Six thin leads leave an alternator's rear housing through a round port, and the port has to be shut round them. The port is 19 mm across, in a conical aluminium wall about 2.6 mm thick. The wall's outside has a radius of 57.5 mm at the port's centre and narrows rearward by 3° a side. The port's axis is square to the shaft and passes 5 mm beside it.

The leads, about 1 mm thick each, form a bundle of about 3 mm. They pass 6 mm rearward of the port's centre. They already carry a plug, which goes through the open port but is far bigger than the bundle.

Outside, a cover leaves a space 23 mm across round the port. The part must stay put by itself and come out again for service. The wall may reach 125 °C. 30,000 a year.

The plug rules out a closed ring, since the leads could not be threaded through it. The grommet therefore has a 3.4 mm hole for the bundle and a 0.5 mm slit from there to its rim; each lead is slipped in sideways behind the plug.

Silicone stands 125 °C and is soft enough to open the slit by hand. The part is compression moulded.

Its body is 19.6 mm across for the 19 mm port. That 0.6 mm of squeeze holds it in place without a fastener and presses the slit shut. The body is 3 mm deep, a little more than the wall.

A lip 21 mm across and 1 mm thick lies on the outside and stops the grommet from being pushed through. Lip and body follow the wall's cone, so the lip lies flat all round and stays inside the 23 mm space.

The model, in OpenSCAD:

```openscad
// Grommet. Shuts the port and grips the leads, which are slipped in through a slit behind their plug; its lip lies on the cup, the housing's conical wall.
// The origin is on the shaft's axis, 3 mm forward of the port's centre and 5 mm beside it; y points rearward, and z outward along the port.

$fn = 96;

RIM_R = 59;
REAR_RIM_AT = 50;
REAR_DRAFT = 3;
REAR_ROOM_R = 55.5;
REG_AT = 75.5;
CEILING = 75;
WIRES_X = 5;  // where the leads pass the grommet
WIRES_Y = 9;
PORT_D = 19;
PORT_Y = 3;
PORT_FLOOR = 50;
GROMMET_T = 3;
GROMMET_LIP = 1;
GROMMET_SQUEEZE = 0.6;
GROMMET_BORE = 3.4;
GROMMET_SLIT = 0.5;

// The outside of the rear housing's cup.
function rear_radius(station) = RIM_R - (station - REAR_RIM_AT) * tan(REAR_DRAFT);

// The rear housing's cup as a solid cone along y, its radius reduced by less.
module seat_cone(less = 0) {
    rotate([-90, 0, 0])
        cylinder(h = 40, r1 = rear_radius(REG_AT - 20) - less, r2 = rear_radius(REG_AT + 20) - less, center = true, $fn = 360);
}

// A round column through the port.
module port(d) {
    translate([WIRES_X, PORT_Y, PORT_FLOOR])
        cylinder(h = CEILING - PORT_FLOOR, d = d);
}

difference() {
    intersection() {
        seat_cone(-GROMMET_LIP);
        union() {
            port(PORT_D + GROMMET_SQUEEZE);
            // the lip, on the outside of the cup
            difference() {
                port(PORT_D + 2 * GROMMET_LIP);
                seat_cone();
            }
        }
    }
    seat_cone(GROMMET_T);

    // bore for the leads
    translate([WIRES_X, WIRES_Y, PORT_FLOOR])
        cylinder(h = CEILING - PORT_FLOOR, d = GROMMET_BORE);

    // slit from the bore to the edge
    translate([WIRES_X - GROMMET_SLIT / 2, WIRES_Y, REAR_ROOM_R - PORT_D / 2])
        cube([GROMMET_SLIT, PORT_D / 2, PORT_D]);
}
```
